A breaker's short-circuit trip has a steel plunger that shoots up inside a live coil. It needs a guide that also insulates it. Datum: the guide's upper end, on the coil's axis, depths downward.

The coil leaves a clear bore of 6.7 mm from depth 0.5 to 12.5 mm. A steel yoke lies across the upper end, and its lower plate has a 6.7 mm hole at depth 13.1 to 14.1 mm. A rib of the case supports the guide at depth 19.1 mm.

A fixed iron core, 4.8 mm in diameter and 6 mm long, must sit tight in the top. The plunger is 4.4 mm in diameter and 7.5 mm long. It rests with its foot at depth 18 mm, rises 4.5 mm to the core, and is thrown back by a light spring of 1.4 N at rest.

The coil runs warm all day. Air must not slow the plunger. Yearly quantity: 300,000.

Insulation, warmth and a close bore point to glass-filled PBT, which takes up little water and so keeps its size. The tube is injection moulded, 19 mm long, with a floor 1 mm thick on which the plunger rests.

Outside it measures 6.5 mm at the top and tapers by 0.6° a side, so it passes through coil and yoke. The wall stays between 0.8 and 0.9 mm.

The top 6 mm of the bore are straight, at 4.76 mm, and grip the 4.8 mm core by press fit. Below that the bore tapers for the mould's core pin, down to about 4.5 mm at the floor. The plunger still has 0.1 mm of clearance in diameter there, and more as it rises.

A 1.5 mm hole in the floor lets air in behind the plunger. Without it, the rising plunger would pull against a partial vacuum in the closed end. The case's rib lies right under this hole, only 0.1 mm below the floor, and would all but shut it once the tube settles on the rib. So a groove 2 mm wide and 0.5 mm deep crosses the underside, running through the hole from side to side. Its two ends together open 2 mm², a little more than the hole's 1.8 mm², and 0.5 mm of floor is left above it.

The model, in build123d:

```python
"""Coil tube."""

from build123d import *

DRAFT = 0.6
TUBE_D = 6.5
TUBE_L = 19
TUBE_FLOOR = 1
TUBE_GROOVE = (2, 0.5)  # width, depth
CORE_D = 4.8
CORE_L = 6
CUT = Mode.SUBTRACT


def level(z):
    return Plane.XY.offset(z)


def discs(centres, radius, mode=Mode.ADD):
    add([Face(Wire.make_circle(radius, Plane(origin=Vector(centre)))) for centre in centres], mode=mode)


def drafted(amount, mode=Mode.ADD, sketch=None):
    """Extrudes the last sketch along Z, its sides leaning in by the draft."""
    prisms = extrude(sketch, amount, dir=(0, 0, 1), mode=Mode.PRIVATE).solids()
    box = prisms[0].bounding_box()
    root = Plane(box.min) if amount > 0 else Plane(box.max, z_dir=(0, 0, -1))
    add([prism.draft(prism.faces().filter_by(Axis.Z, reverse=True), root, DRAFT) for prism in prisms], mode=mode)


def posts(centres, radius, z0, z1, mode=Mode.ADD, taper=False):
    """Round posts or holes from z0 to z1."""
    with BuildSketch(level(z0)) as feet:
        discs(centres, radius)
    if taper:
        drafted(z1 - z0, mode, feet.sketch)
    else:
        extrude(feet.sketch, z1 - z0, mode=mode)


def tube_outside():
    with BuildPart() as tube:
        posts([(0, 0)], TUBE_D / 2, 0, -TUBE_L, taper=True)
    return tube.part


with BuildPart() as tube:
    add(tube_outside())
    posts([(0, 0)], CORE_D / 2 - 0.02, 0, -CORE_L, CUT)
    posts([(0, 0)], CORE_D / 2 - 0.02, -CORE_L, TUBE_FLOOR - TUBE_L, CUT, taper=True)
    Hole(0.75)  # vent
    with Locations((0, 0, -TUBE_L)):  # groove, which keeps the vent open on the case's rib
        Box(TUBE_D, TUBE_GROOVE[0], 2 * TUBE_GROOVE[1], mode=CUT)

result = tube.part
```
